Background: in an air-blast kerosene nozzle, this part brings fuel to the middle of the air jet. Distances are from the nozzle body's rear face.

Ahead of that face:
- the brass body has a 10 mm bore, 13 mm deep to its conical floor;
- a 2.2 mm orifice ends 18 mm ahead.

Behind it:
- an M4 washer must bear on this part 3.5 mm behind, pushed forward by a spring;
- an O-ring, 4 × 2 mm, seals round it between 14.1 and 16.4 mm;
- fuel waits beyond the O-ring, air in front of it.

Duties:
- Pass 2.16 L/h of kerosene, drawn up by the air's suction alone, with fine dirt in it.
- Let air at 26 kPa into the body and set it spinning, so that the spray opens into a cone.
- Stay fixed and central in the body for life.

60,000 a year.

Everything here is round and must be concentric, so I turn it from free-cutting brass C360, the body's own metal.

A collar of 10.03 mm presses into the 10 mm bore, and an 11.5 mm flange stops against the rear face. That centres the 1.6 mm tip in the 2.2 mm orifice and leaves a ring gap of 0.3 mm. The tip ends 1.5 mm inside the orifice's mouth, where the air is fast and its pressure low.

Three 1.5 mm holes cross the collar, skewed by 30° to spin the air. Their 5.3 mm² is three times the ring gap's 1.8 mm², so most of the pressure is spent at the orifice.

Fuel runs through a 2.5 mm bore to a 0.8 mm jet. At 0.6 mL/s it moves there at 1.2 m/s, which costs about 0.6 kPa of suction, and friction along the jet's 7 mm costs about 1 kPa more. The 4 mm rear shank carries washers and O-ring, and its chamfered end enters the ring without cutting it.

The part in CadQuery (millimetres):

```python
"""Nozzle stem. The tip points to -z; the nozzle body's rear face is at z = 8."""

import cadquery as cq

NOZZLE_BACK = 8
NOZZLE_BORE = 10
STEM_D, STEM_BORE, STEM_TIP, STEM_STEP, STEM_END, JET = 4, 2.5, -8.5, 11.5, 27, 0.8
STEM_FIT, STEM_COLLAR, STEM_FLOOR, STEM_PORTS, STEM_PORT_R, STEM_PORT_D, STEM_SKEW = 10.03, 3, -1.5, 3, 3.4, 1.5, 30

STEM_FRONT = [(0.8, STEM_TIP), (0.8, STEM_TIP + 2), (2.5, STEM_TIP + 4.5), (2.5, STEM_COLLAR), (NOZZLE_BORE / 2 - 0.2, STEM_COLLAR),
              (STEM_FIT / 2, STEM_COLLAR + 0.6), (STEM_FIT / 2, NOZZLE_BACK), (5.75, NOZZLE_BACK)]
STEM_REAR = [(5.75, NOZZLE_BACK + 1.5), (2.5, NOZZLE_BACK + 1.5), (2.5, STEM_STEP), (STEM_D / 2, STEM_STEP), (STEM_D / 2, STEM_END - 0.8), (STEM_D / 2 - 0.3, STEM_END)]

stem = (
    cq.Workplane("XZ")
    .polyline([(JET / 2, STEM_TIP), *STEM_FRONT, *STEM_REAR, (STEM_BORE / 2, STEM_END), (STEM_BORE / 2, STEM_FLOOR), (JET / 2, STEM_FLOOR - 0.3)])
    .close()
    .revolve(360, (0, 0, 0), (0, 1, 0))
)

swirl_port = (
    cq.Workplane("XY")
    .workplane(offset=-3)
    .circle(STEM_PORT_D / 2)
    .extrude(9)
    .rotate((0, 0, 0), (1, 0, 0), STEM_SKEW)
    .translate((STEM_PORT_R, 0, STEM_COLLAR + 2))
)
for k in range(STEM_PORTS):
    stem = stem.cut(swirl_port.rotate((0, 0, 0), (0, 0, 1), 360 * k / STEM_PORTS))

result = stem
```
